The carrier's battery slides out through a hole in the flat right side of its skirt, and we need something to close that hole.

Heights are from the floor; lengths are from the middle of the hole. The hole is 212 mm wide, open at the bottom, with its top at 126 mm. The skirt is 2 mm sheet, its lower edge at 20 mm, and carries M4 nuts at 122 mm either side, at heights of 45.5 and 105.5 mm. A rubber strip, 3 mm thick, runs along the skirt above 131 mm.

A stirrup 160 mm wide, centred 45 mm above the floor, gets welded to the back of your part and holds the 14 kg battery against its stop. Allow 1 g sideways, about 140 N. It comes off for each battery change and lives in dust and tyre spray. 200 a year.

This is a flat cover plate, so I laser-cut it from 1.5 mm DC01 and powder coat it once the stirrup is welded on. There are no bends.

It measures 264 x 109 mm and lies on the outside of the skirt from 21 to 130 mm, between the skirt's lower edge and the rubber strip. That laps the hole by 26 mm at each side and 4 mm at the top. The plate stays within the strip's 3 mm thickness.

The battery's 140 N arrives through the stirrup's legs, level with the lower screws and 43 mm inboard of them. Counting only the lower half of the plate, 54 mm wide, 70 N × 43 mm gives about 150 MPa. That is near this sheet's lowest yield, so it needs a test.

The four holes are 5.5 mm for M4, so the door still finds all its nuts after welding, and a 7.6 mm button head covers them. Corners have a 6 mm radius because people handle it.

CAD program (CadQuery, mm):

```python
"""Battery door. It lies on the skirt, below the rubber strip.

Drawn flat about its own middle, which sits 75.5 mm above the floor; its height runs along y, and its back is on z = 0.
"""

import cadquery as cq

SHEET = 1.5
CLEAR = {3: 3.4, 4: 4.5, 5: 5.5, 6: 6.6, 8: 9}  # clearance holes to ISO 273
DOOR = (264, 109)
DOOR_SCREWS = (244, 60)

door = (
    cq.Workplane("XY")
    .box(*DOOR, SHEET, centered=(True, True, False))
    .edges("|Z")
    .fillet(6)
    .faces(">Z")
    .workplane(origin=(0, 0, SHEET))
    .rarray(*DOOR_SCREWS, 2, 2)
    .hole(CLEAR[4] + 1)
)

result = door
```
